Ahead of its monochromator, a scanning spectrophotometer must bring one of four filter glasses, 10 mm across and 1 mm thick, or an open place into the light. A geared motor turns the part on a 5 mm shaft; from the motor's face, a bracket fills the first 3 mm, the shaft has two flats 3 mm apart from 4 mm to its end at 10 mm, and the beam, less than 6 mm across, runs parallel to the shaft 15 mm from its axis. For homing at both ends of the travel there is a fixed 2 mm pin, 10 mm from the axis and ending 6.5 mm from the motor's face, 90° anticlockwise from the beam as seen from the shaft's end; screw heads and a cover leave a radius of 25 mm free in this dry, dark room, and 3,000 a year are wanted.

Five places, a shaft fit and a homing stop are needed in one light piece. An injection mould forms them together, and black PBT with glass fibre lets light through only at the holes.

The disc is 44 mm across and 2.5 mm thick. Its five 8 mm holes lie 72° apart on a 15 mm radius and clear the 6 mm beam by 1 mm all round. Four have seats 10.3 mm wide and 1.3 mm deep, so each glass drops in and lies 0.3 mm below the surface; adhesive at its rim holds it there.

A hub lengthens the grip on the shaft's flats to 5.5 mm. The socket is 0.15 mm larger than the shaft, which leaves room for adhesive.

A 2 mm wide lug under the disc overlaps the fixed pin by 1.7 mm. It stands opposite the pin when the middle place is in the beam. The wheel can then turn 168° either way, while the outer places need 144°, so both stops lie 24° beyond them.

CAD program (FreeCAD, mm):

```python
"""Filter wheel. Its origin lies in the motor's face; the fifth place is open."""

import FreeCAD as App
import Part
from FreeCAD import Vector
from math import cos, radians, sin, tan

FILTER_R = 15
FILTER_D = 10
FILTER_ANGLES = (90, 162, 234, 306)
STOP_PIN, STOP_R, FILTER_LUG = 2, 10, 72  # the wheel finds home with its lug against the fixed pin


def polar(centre, r, angle):
    return centre[0] + r * cos(radians(angle)), centre[1] + r * sin(radians(angle))


def pins(points, d, z0, z1, draft=0):
    """Round bosses or holes, d across at z0; they narrow toward z1."""
    h, way = abs(z1 - z0), Vector(0, 0, z1 - z0)
    if draft:
        return [Part.makeCone(d / 2, d / 2 - h * tan(radians(draft)), h, Vector(x, y, z0), way) for x, y in points]
    return [Part.makeCylinder(d / 2, h, Vector(x, y, z0), way) for x, y in points]


def pin(d, z0, z1, draft=0, at=(0, 0)):
    return pins([at], d, z0, z1, draft)[0]


def shaft_socket(play):
    """Takes the two flats of a geared stepper's shaft."""
    width = 3 + play
    return pin(5 + play, 4, 10).common(Part.makeBox(6, width, 6, Vector(-3, -width / 2, 4)))


places = [polar((0, 0), FILTER_R, a) for a in (*FILTER_ANGLES, 18)]

lug = Part.makeBox(STOP_R + 1.2 - 3, STOP_PIN, 7.5 - 4.8, Vector(3, -STOP_PIN / 2, 4.8))
lug.rotate(Vector(0, 0, 0), Vector(0, 0, 1), FILTER_LUG)

part = pin(2 * FILTER_R + 14, 7.5, 10).multiFuse([pin(8.6, 7.5, 4.5, 1), lug]).removeSplitter()
part = part.cut(pins(places, FILTER_D - 2, 7, 10) + pins(places[:4], FILTER_D + 0.3, 8.7, 10) + [shaft_socket(0.15)])

result = part.removeSplitter()
Part.show(result)
```
